- Joins the shoulder and elbow joints of a robot arm.
- Datum: shoulder axis, along y at z = 0. The elbow axis is parallel, at z = 607 mm. Angles run from x.
- Shoulder mouth: face at z = 110, 151 mm across, bore 132 mm, 15 mm deep. At z = 103 it has radial holes every 22.5°: 6 mm spring pins at 0° and 157.5°, M5 screws elsewhere.
- Elbow mouth: face at z = 526.25, 118 mm across, bore 102 mm, 12.25 mm deep. At z = 532 it has 5 mm pins at 180° and 22.5°, M4 screws elsewhere.
- Wires with a 19 mm plug run inside from end to end.
- The forearm, 54 mm in radius, folds past, to 160° from straight at most, with its axis 127 mm away toward −y.
- Peak loads: 459 N m in bending at the shoulder, or 459 N m in twist.
- 500 a year, indoors, IP54.

Two different mouths, a hollow middle and 500 a year suit an A356 casting. Sand casting on one core needs only a pattern and a core box, and the core leaves through both open ends. Only the ends are machined.

The body narrows from 151 mm to about 113 mm, then widens to 118 mm. At the waist 127 − 54 − 56.5 = 16.5 mm stays free for the forearm. Folded flat, it would run 54 + 75.5 − 127 = 2.5 mm into the shoulder end, but at its limit of 160° its axis passes there 497 × tan 20° = 181 mm to the side. The wall at the waist is 6 mm. The full 459 N m would give 459,000 / 51,000 = 9 MPa, so stiffness and metal flow set the wall.

The spigots are 131.9 and 101.9 mm across, 0.1 mm under their bores. They end 0.3 mm short of the mouths' floors, so only the wide shoulders bear. Their walls are 10 and 8 mm thick to hold the M5 and M4 threads. In twist, each elbow pin takes 459 / (2 × 0.051) = 4.5 kN.

The model, in FreeCAD:

```python
"""Upper arm. Upper arm or forearm: a waisted hollow casting with a spigot at each end."""

import math
import FreeCAD as App
import Part
from FreeCAD import Vector

UPPER_ARM = 607
MILLED_PLAY = 0.1
SEAM_LIP = 1.5
SPIGOT_RELIEF = 0.3  # a long link's spigot ends short of the mouth's floor, so that only its wide shoulder bears
SEAM_PLACES, SEAM_DOWELS = 16, (0, 7)  # two of the places take spring dowels, which carry the torque and fit one way only


class Seam:
    """The sizes of a seam."""

    def __init__(self, d, ring, spigot, depth, screw, screw_l, dowel):
        self.d = d
        self.spigot = spigot
        self.depth = depth
        self.screw = screw
        self.dowel = dowel
        self.end = ring / 2 + SEAM_LIP  # the mouth's end face, from the screw circle
        self.sunk = screw_l - 1.5  # depth of the holes in a spigot


class Link:
    """The sizes of a link."""

    def __init__(self, seams, ends, rows, wall):
        self.seams = seams
        self.ends = ends
        self.rows = rows
        self.wall = wall
        self.mouths = [App.Placement(Vector(0, 0, z), App.Rotation(Vector(0, 1, 0), turn)) for z, turn in zip(ends, (0, 180))]  # as they lie on its spigots


LARGE_SEAM = Seam(d=151, ring=11, spigot=132, depth=8, screw=5, screw_l=12, dowel=6)
ELBOW_SEAM = Seam(d=118, ring=8.5, spigot=102, depth=6.5, screw=4, screw_l=10, dowel=5)
LARGE_REACH = 103
ELBOW_REACH = 75
UPPER_ARM_ROWS, UPPER_ARM_WALL = ((190, 68), (270, 61.3), (350, 57.5), (430, 56.5)), 6


def spigot_holes(seam):
    """The threads and dowel holes in a spigot."""
    holes = []
    for k in range(SEAM_PLACES):
        angle = math.radians(k * 360 / SEAM_PLACES)
        outward = Vector(math.cos(angle), math.sin(angle), 0)
        d = seam.dowel if k in SEAM_DOWELS else seam.screw
        holes.append(Part.makeCylinder(d / 2, seam.sunk, outward * (seam.spigot / 2), outward * -1))
    return Part.makeCompound(holes)


UPPER_LINK = Link(seams=(LARGE_SEAM, ELBOW_SEAM), ends=(LARGE_REACH, UPPER_ARM - ELBOW_REACH), rows=UPPER_ARM_ROWS, wall=UPPER_ARM_WALL)


def link_flank(link):
    (low, high), (z0, z1) = link.seams, link.ends
    return [(low.d / 2, z0 + low.end), *((r, z) for z, r in link.rows), (high.d / 2, z1 - high.end)]


def waisted(flank, low_end, high_end):
    """A round body with a smooth flank; each end runs from the flank to the axis."""
    spline = Part.BSplineCurve()
    spline.interpolate([Vector(r, 0, z) for r, z in flank])
    corners = [flank[-1], *high_end, *low_end[::-1], flank[0]]
    ends = Part.makePolygon([Vector(r, 0, z) for r, z in corners])
    face = Part.Face(Part.Wire([spline.toShape()] + ends.Edges))
    return face.revolve(Vector(0, 0, 0), Vector(0, 0, 1), 360)


def link_room(link):
    flank, ends = [(r - link.wall, z) for r, z in link_flank(link)], []
    for seam, z, way, k in zip(link.seams, link.ends, (-1, 1), (0, -1)):
        r = seam.spigot / 2 - 2 * seam.screw
        flank[k] = (flank[k][0] - 1.5, flank[k][1] - way * 20)
        ends.append([(r, z - way * (seam.end + 3)), (r, z + way * seam.depth), (0, z + way * seam.depth)])
    return waisted(flank, *ends)


link = UPPER_LINK

spigots = []
for seam, z, way in zip(link.seams, link.ends, (-1, 1)):
    r, tip = (seam.spigot - MILLED_PLAY) / 2, z + way * (seam.depth - SPIGOT_RELIEF)
    spigots.append([(r, z - way * seam.end), (r, tip - way * 0.5), (r - 0.5, tip), (0, tip)])

tube = waisted(link_flank(link), *spigots)
tube = tube.cut(link_room(link))
for seam, mouth in zip(link.seams, link.mouths):
    tube = tube.cut(spigot_holes(seam).transformed(mouth.toMatrix()))

result = tube
Part.show(result)
```
